Edge member for one side plate of a welding positioner's frame. It stiffens the plate's edge and gives a bolted cover something to seal on. Positions are u (rearward) and v (up) from the tilt axis.

- The plate is 10 mm thick. Its edge rises at u = 268 from v = −578 to a knee at v = −418, runs forward and up at 45° to a 106 mm radius round the axis, then back along v = 106 to u = 639. From there it falls at 43° to u = 992 and drops to v = −578.
- Corner radii on the plate: 18 at the knee, 10 at both rear corners.
- On the slope, a gasket 31 mm wide lies against the member, just inboard of the plate's inner face. Two M8 cover screws sit at u = 692.5 and 969.
- An M20 lifting eye passes through at u = 557 into a block below.
- Eye and screws lie 16 mm inboard of the plate's inner face.
- A moving gear rim passes 37 mm inboard of that face.
- 40 a year, indoors.

One continuous bar avoids a joint at every corner, so I bend 90 × 8 flat bar in S235 to the plate's outline and weld it on. It has five straights and four bends of 45, 135, 43 and 47 degrees, about 2.38 m developed. The inside radius is 10 mm, except round the nose, where it follows the plate at 106.

The width is placed by the gasket and the gear rim. The bar reaches 33 mm inboard of the plate: enough for the 31 mm gasket, and 4 mm short of the moving rim. The plate's edge takes 10 mm, and the other 47 mm stands outboard.

The eye gets a 21 mm clearance hole, because the block below holds its thread. The two cover holes are tapped M8 in the bar itself, whose 8 mm is one diameter of thread. All three are drilled after welding, when the bar has stopped moving.

The part in build123d (millimetres):

```python
"""Sector side band.

It is drawn from its foot, not from the tilt axis: x runs up from v = -578, z rearward from u = 260, and y inboard from the bar's outboard edge.
"""

import math
from types import SimpleNamespace as Sizes
from build123d import *

def sin(angle):
    return math.sin(math.radians(angle))


def cos(angle):
    return math.cos(math.radians(angle))


def tan(angle):
    return math.tan(math.radians(angle))


AXIS_Z = 1008
RISER = Sizes(h=320, flange=100, wall=12, length=880, ys=(5, 910))  # the channel's root radii are left sharp
PACKER = Sizes(length=160, t=10)
RAIL = Sizes(h=100, half=50, x=340, front=-70, length=1095, tube_wall=4, tube_r=4, wall=6)  # a boxed beam: a tube inside, a channel outside
RAIL_Z = RISER.h + PACKER.t
BASE_TOP = RAIL_Z + RAIL.h
BAND = Sizes(x=282, w=90, t=8, r=10)
NOSE_R, FRONT_U, SHOULDER_U, REAR_U = 114, 260, 642, 1000
UNDERCUT, SLOPE = 45, 43
FOOT_V = BASE_TOP - AXIS_Z
KNEE_V = -FRONT_U * tan(UNDERCUT) - NOSE_R / cos(UNDERCUT)
REAR_V = NOSE_R - (REAR_U - SHOULDER_U) * tan(SLOPE)
KNEE_SET, SHOULDER_SET, REAR_SET = BAND.r * tan(UNDERCUT / 2), (BAND.r + BAND.t) * tan(SLOPE / 2), (BAND.r + BAND.t) * tan(45 - SLOPE / 2)
BAND_RUNS = (KNEE_V - FOOT_V - KNEE_SET, (FRONT_U + NOSE_R * sin(UNDERCUT)) / cos(UNDERCUT) - KNEE_SET, SHOULDER_U - SHOULDER_SET,
             (REAR_U - SHOULDER_U) / cos(SLOPE) - SHOULDER_SET - REAR_SET, REAR_V - FOOT_V - REAR_SET)
BAND_FOLD = Sizes(t=BAND.t, w=BAND.w, runs=BAND_RUNS, bends=((UNDERCUT - 90, BAND.r), (180 - UNDERCUT, NOSE_R - BAND.t), (SLOPE, BAND.r), (90 - SLOPE, BAND.r)))
COVER = Sizes(t=3, w=630, length=448, start=22, screws=(62, 440))  # along the slope
INNER_X = 299  # the line of eyes and cover screws on the flat bar
EYE_U, EYE_HOLE = 557, 21  # the rear two of three lifting points: the third is the rigger's M16 eye in the level table's front slot, which takes 300 kg
FLIP = Rot(180, 0, 0)


def legs(fold):
    """Where each straight of a folded strip starts: x along it, z through its thickness. A positive bend folds up."""
    places = [Location()]
    for run, (angle, r) in zip(fold.runs, fold.bends):
        centre = r + fold.t if angle > 0 else -r
        places.append(places[-1] * Pos(run, 0, centre) * Rot(0, -angle, 0) * Pos(0, 0, -centre))
    return places


def folded(fold):
    """A strip with its bends, from y = 0 to its width."""
    with BuildPart() as strip:
        for k, place in enumerate(legs(fold)):
            if fold.runs[k]:
                with Locations(place):
                    Box(fold.runs[k], fold.w, fold.t, align=Align.MIN)
            if k < len(fold.bends):
                angle, r = fold.bends[k]
                end = place * Pos(fold.runs[k], 0, 0)
                with BuildSketch(Plane(end * Plane.YZ.location)):
                    Rectangle(fold.w, fold.t, align=Align.MIN)
                revolve(axis=Axis((0, 0, r + fold.t if angle > 0 else -r), (0, -angle, 0)).located(end), revolution_arc=abs(angle))
    return strip.part


def band_holes(side):
    """Place and diameter of the holes in a flat bar: the eye's, then the cover's. side: 1 by the motor, -1 by the sector."""
    y, leg = BAND.w / 2 + side * (INNER_X - BAND.x - BAND.w / 2), legs(BAND_FOLD)
    return [(leg[2] * Pos(EYE_U, y) * FLIP, EYE_HOLE), *[(leg[3] * Pos(along, y) * FLIP, 8) for along in COVER.screws]]


side = -1

with BuildPart() as band:
    add(folded(BAND_FOLD))
    for place, d in band_holes(side):
        with Locations(place):
            Hole(d / 2, BAND.t)

result = band.part
```
